Four round cable sockets need a housing at the front of a small milling machine, where aluminium chips fly. Each socket fits a 12.2 mm hole in a wall of up to 3 mm and reaches 6.5 mm behind it; its plug has a 15 mm ring that is turned by hand. The housing stands on a 2 mm panel with two 4.5 mm holes 48 mm apart. Measured from the point midway between them, the trunk cable comes through a 20 mm hole 18 mm higher up. A 30 x 30 mm frame bar lies on the panel's front, with its underside 36 mm above that point. An open T-slot, 8.2 mm wide at its mouth and 9 mm deep, runs along the middle of each of its four sides. To one side, a motor mount begins at 40 mm. The yearly need is 80.

The frame bar decides the shape. Below it the box is 46 mm deep and reaches back to the panel. Above that step it is only 15.5 mm deep and passes in front of the bar with 0.5 mm to spare, a slit that must be sealed against chips at assembly. The bar's front and lower T-slots open into the box and run on past both its sides, so chips can come in along them: they must be plugged with sealant where the side walls cross them, at four places. Behind the upper sockets 6 mm remains for their wires.

At 80 a year I mill it from 6061, from both sides, with a 3 mm face and 3 mm walls. The face is 60 x 70 mm, which leaves 10 mm to the motor mount. The sockets sit on a 26 mm square, so there is 11 mm for fingers between the plugs' rings.

The lower corners keep 11 mm bosses, tapped M4 from the back. Two screws through the panel hold the box, and none shows in front.

CAD program (build123d, mm):

```python
"""Front connector box. The origin is the middle of its face, with y up and z toward the plugs; the point midway between the panel's two screw holes is at (0, -29, -46)."""

from dataclasses import dataclass
from build123d import *

PITCH = {2: 0.4, 2.5: 0.45, 3: 0.5, 4: 0.7, 5: 0.8, 6: 1, 8: 1.25}
CLEARANCE = {2: 2.2, 2.5: 2.7, 3: 3.4, 4: 4.5, 5: 5.5, 6: 6.6}
COUNTERBORE = {2: 4.2, 2.5: 5.2, 3: 6.2, 4: 7.8, 5: 9.5, 6: 11}
SUNK_HEAD = 2.24
SIDE_SLOT_Z = (37, 86)
CROSS_X, CROSS_Z, CROSS_SIZE = 17, (SIDE_SLOT_Z[0], 145), 30  # middles of the two 30 x 30 cross members
PANEL_X = (32, 34)
FRONT_BOX, FRONT_BOX_AT, FRONT_SOCKET_PITCH = (60, 70, 46), (-14, 98, 123), 26  # width, height, depth; the middle of its face
BOX_WALL, BOX_BOSS = 3, 6
GX_HOLE = 12.2  # GX12 socket
DOWN = (Align.CENTER, Align.CENTER, Align.MAX)
CUT, FAR = Mode.SUBTRACT, 200


def size(span):
    return abs(span[1] - span[0])


def both(half, centre=0):
    return centre - half, centre + half


def core(m):
    return round(m - PITCH[m], 2)


def rectangle(u, v, radius=0):
    return [(u[0], v[0], radius), (u[1], v[0], radius), (u[1], v[1], radius), (u[0], v[1], radius)]


def outline(points, cut=(), round_holes=()):
    """A sketch of (u, v) or (u, v, corner radius) points, less further outlines and (u, v, d) holes."""
    with BuildSketch() as sketch:
        for corners, mode in [(points, Mode.ADD), *[(corners, CUT) for corners in cut]]:
            flat = [corner[:2] for corner in corners]
            clockwise = sum(a[0] * b[1] - a[1] * b[0] for a, b in zip(flat, flat[1:] + flat[:1])) < 0
            with BuildSketch(mode=mode) as shape:
                Polygon(*(flat[::-1] if clockwise else flat), align=None)
                for u, v, radius in (corner for corner in corners if corner[2:] and corner[2]):
                    fillet(shape.vertices().sort_by_distance((u, v, 0))[0], radius)
        for u, v, d in round_holes:
            with Locations((u, v)):
                Circle(d / 2, mode=CUT)
    return sketch.sketch


def slab(sketch, axis, span, mode=Mode.ADD):
    """Extrudes a sketch in (y, z) along x, in (x, z) along y or in (x, y) along z."""
    plane = {"x": Plane.YZ.offset(min(span)), "y": Plane.XZ.offset(-max(span)), "z": Plane.XY.offset(min(span))}[axis]
    add(extrude(plane * sketch, amount=size(span), dir=plane.z_dir, mode=Mode.PRIVATE), mode=mode)


def block(x, y, z, mode=Mode.ADD, radius=0, axis="z"):
    u, v, span = {"x": (y, z, x), "y": (x, z, y), "z": (x, y, z)}[axis]
    slab(outline(rectangle(u, v, radius)), axis, span, mode)


def drill(places, d, depth):
    """Holes from each place down along its -z."""
    with Locations(*places):
        Cylinder(d / 2, depth, align=DOWN, mode=CUT)


def thread(places, m, depth, through=False):
    drill(places, m, depth)
    if not through:
        drill(places, core(m), depth + 2 * PITCH[m])


@dataclass
class Screws:
    """A pattern of screws; each place is where a head bears, with +z toward the head. The pieces take their holes from it."""

    m: float
    length: float
    places: list
    sunk: bool = False

    def at(self, *frames):
        return Screws(self.m, self.length, [frame * place for frame in frames for place in self.places], self.sunk)

    def clear(self, counterbore=0):
        drill(self.places, CLEARANCE[self.m], self.length)
        if counterbore:
            drill([place * Pos(0, 0, counterbore) for place in self.places], COUNTERBORE[self.m], counterbore)
        if self.sunk:
            with Locations(*self.places):
                Cone(0, SUNK_HEAD * self.m / 2, SUNK_HEAD * self.m / 2, align=DOWN, mode=CUT)

    def tap(self, through=0):
        thread(self.places, self.m, self.length + (through or 1.6 * PITCH[self.m]), bool(through))


def corners(u, v, z=0):
    return [Pos(a, b, z) for a in both(u / 2) for b in both(v / 2)]


def box_corners(box, z, inset=BOX_BOSS):
    return corners(box[0] - 2 * inset, box[1] - 2 * BOX_BOSS, z)


FRONT_BOX_SCREWS = Screws(4, 10, [place * Rot(180, 0, 0) for place in box_corners(FRONT_BOX, -FRONT_BOX[2] - size(PANEL_X))[::2]])
FRONT_SOCKETS = corners(FRONT_SOCKET_PITCH, FRONT_SOCKET_PITCH, -BOX_WALL)


def box_shell(box, inset=BOX_BOSS):
    """A box milled from the back, with a boss in each corner; its face is z = 0."""
    w, h, deep = box
    block(both(w / 2), both(h / 2), (-deep, 0), radius=3)
    for dw, dh in ((BOX_WALL, 2 * BOX_BOSS - 1), (inset + BOX_BOSS - 1, BOX_WALL)):
        block(both(w / 2 - dw), both(h / 2 - dh), (-deep, -BOX_WALL), CUT, 5.5)


with BuildPart() as box:
    box_shell(FRONT_BOX)
    block(both(FAR), (CROSS_Z[1] - CROSS_SIZE / 2 - FRONT_BOX_AT[2] - 0.5, FAR), (-FAR, FRONT_BOX_AT[0] - CROSS_X + CROSS_SIZE / 2 + 0.5), CUT)
    drill([place * Pos(0, 0, BOX_WALL) for place in FRONT_SOCKETS], GX_HOLE, BOX_WALL)
    FRONT_BOX_SCREWS.tap()

result = box.part
```
